Splashes must not creep out under a hand-turned tank cap. The cap has a flange 64 mm across and an M52 thread, with a relief between them that is 48 mm in diameter and 6 mm long. It closes on a neck whose flat end reaches from 52 to 58.8 mm in diameter; outside that lies a cemented joint. The seal should stay on the cap when it is taken off and should close under finger force. The tank is vented, so there is no pressure to hold, only disinfectant thrown up as the vehicle brakes. 100 a year.

With no pressure and only finger force, a soft ring does better than a hard one. I cut it by laser from 3 mm closed-cell EPDM foam, which does not soak up the liquid.

The bore is 46 mm. To fit it, the ring is stretched by 13 % over the 52 mm thread, and it then snaps into the 48 mm relief, where it stays about 4 % stretched. It needs no glue and can be changed by hand.

The outside is 58 mm, and nearly 60 mm once the ring is stretched. It so covers the neck's flat end, a land 3.4 mm wide, and ends about at the cemented joint beyond it. Tightening the cap by about 0.9 mm squeezes the foam by 30 %, which on an M52 × 3 thread is less than a third of a turn after first contact.

The model, in FreeCAD:

```python
"""Filler seal."""

import FreeCAD as App
import Part
from FreeCAD import Vector

FILLER_D = 60
FILLER_THREAD = 52
FILLER_SEAL_T = 3

d = FILLER_D - 2
bore = FILLER_THREAD - 6
length = FILLER_SEAL_T

seal = Part.makeCylinder(d / 2, length)
result = seal.cut(Part.makeCylinder(bore / 2, length))

Part.show(result)
```
